This shaft turns 56° each time a pole-mounted circuit breaker closes or opens. Lengths count from the middle between its two bearings. Angles count anticlockwise from the right, seen from the front, breaker open.

- Two steel levers, 5 mm thick with 25 mm bores, have their inner faces 5.5 mm either side of the middle. Links push them sideways with 3.2 and 1.8 kN, both the same way.
- Ball bearings 6004 (bore 20) sit at 23 to 35 mm on both sides.
- Front: the opening spring's arm, bore 20, at 45 to 57 mm, brings 670 N (at 74 mm) and 19 N m through a 6 mm cross pin at 51 mm, 58°.
- Front end, at 92 mm: a 10 mm pointer shaft enters by 17 mm, with a 4 mm cross pin at 84 mm, 118°. The pointer must never show a false position.
- Rear end, at 44 mm: a switch tongue, 3.9 mm thick and 5 mm long, lies level.
- 10,000 operations, −40 to 40 °C; 1,200 a year.

Everything on this shaft has to turn as one piece, so the levers are welded on and the rest is pinned or keyed. That calls for a weldable steel, S355, turned from both ends.

A 28 mm collar, 11 mm wide, sets the levers' distance. Their seats are 24.9 mm. The links load the shaft with 3.2 + 1.8 = 5 kN, or 2.5 kN a bearing. At the levers that bends it with 2.5 kN × 21 mm = 53 N m, about 35 N/mm². The spring bends it at the front bearing with 670 N × 45 mm = 30 N m, about 38 N/mm². Ordinary structural steel is enough.

The bearing seats are ground to 20.01 mm, with a 1.2 mm relief at each shoulder for the wheel to run out. Beyond them the shaft is 19.97 mm: the front bearing slides freely over 57 mm before it grips, and the spring's arm goes on the same length.

The front end has a 10 mm reamed hole, 19 mm deep, with a 4 mm cross hole. A pinned pointer shaft can't slip, so it shows what the levers do. A slot 4 mm wide and 6 mm deep drives the switch at the rear.

CAD program (CadQuery, mm):

```python
"""Main shaft. +z is the front, where the pointer's shaft plugs in; a slot in the rear end turns the auxiliary switch."""

import cadquery as cq

RUN_OUT_W, RUN_OUT_DEPTH, RUN_OUT_R = 1.2, 0.6, 0.5  # relief at a ground shoulder
SLIP = 0.03
SIDE_PLAY = 0.5
LEAD_IN = 0.5
MAIN_SWING = 56
POINTER_ANGLE = 90 + MAIN_SWING / 2
PLATE_IN = 35
BEARING_BORE = 20
BEARING_W = 12
BEARING_Y = PLATE_IN - BEARING_W
BEARING_SEAT_D = BEARING_BORE + 0.01
PIN_D = 10
DOWEL_D = 6
SMALL_DOWEL_D = 4
LINK_T = 10
CHEEK_Y = LINK_T / 2 + SIDE_PLAY
MAIN_SHAFT_D = 25
MAIN_FRONT_Y, MAIN_REAR_Y, TONGUE_T, TONGUE_L = -92, 44, 4, 6
COUPLING_L, COUPLING_PIN_Y = 17, -84
LATCH_Y = -45
ARM_T = 12
OPENING_ANGLE = 328


def stepped(start, *steps):
    """A shaft from z = start; each step is (diameter, z of its end). Both ends are chamfered."""
    corners, z = [(0, start)], start
    for d, end in steps:
        corners += [(d / 2, z), (d / 2, end)]
        z = end
    corners.append((0, z))
    return (
        cq.Workplane("XZ")
        .polyline(corners).close()
        .revolve(360, (0, 0), (0, 1))
        .faces("<Z or >Z").edges().chamfer(LEAD_IN)
    )


def drill_before(d):
    """The drill that goes before a reamer."""
    return d - (0.2 if d <= 13 else 0.5)


def reamed(d, depth):
    """The room of a blind reamed hole down from z = 0: the fit, a short length as drilled, drill point."""
    core, floor = drill_before(d) / 2, -depth - 1
    return (
        cq.Workplane("XZ")
        .polyline([(0, 0), (d / 2, 0), (d / 2, -depth), (core, -depth), (core, floor), (0, floor - 0.36 * core)])
        .close()
        .revolve(360, (0, 0), (0, 1))
    )


free, seat, body, shoulder = BEARING_BORE - SLIP, BEARING_SEAT_D, MAIN_SHAFT_D - 0.1, BEARING_Y
relief = BEARING_BORE - 2 * RUN_OUT_DEPTH

shaft = stepped(
    -MAIN_REAR_Y,
    (free, -PLATE_IN),
    (seat, -shoulder - RUN_OUT_W),
    (relief, -shoulder),
    (body, -CHEEK_Y),
    (MAIN_SHAFT_D + 3, CHEEK_Y),
    (body, shoulder),
    (relief, shoulder + RUN_OUT_W),
    (seat, PLATE_IN),
    (free, -MAIN_FRONT_Y),
)
shaft = (
    shaft.edges("%CIRCLE")
    .filter(lambda e: abs(e.radius() - relief / 2) < 0.001)
    .fillet(RUN_OUT_R)
)

shaft = shaft.cut(reamed(PIN_D, COUPLING_L + 2).translate((0, 0, -MAIN_FRONT_Y)))

tongue_slot = (
    cq.Workplane("XY", origin=(0, 0, -MAIN_REAR_Y))
    .rect(BEARING_BORE, TONGUE_T)
    .extrude(TONGUE_L)
)
coupling_pin = (
    cq.Workplane("YZ", origin=(0, 0, -COUPLING_PIN_Y))
    .circle(SMALL_DOWEL_D / 2)
    .extrude(MAIN_SHAFT_D, both=True)
    .rotate((0, 0, 0), (0, 0, 1), POINTER_ANGLE)
)
latch_pin = (
    cq.Workplane("XZ", origin=(0, 0, ARM_T / 2 - LATCH_Y))
    .circle(DOWEL_D / 2)
    .extrude(MAIN_SHAFT_D, both=True)
    .rotate((0, 0, 0), (0, 0, 1), OPENING_ANGLE)
)

result = shaft.cut(tongue_slot).cut(coupling_pin).cut(latch_pin)
```
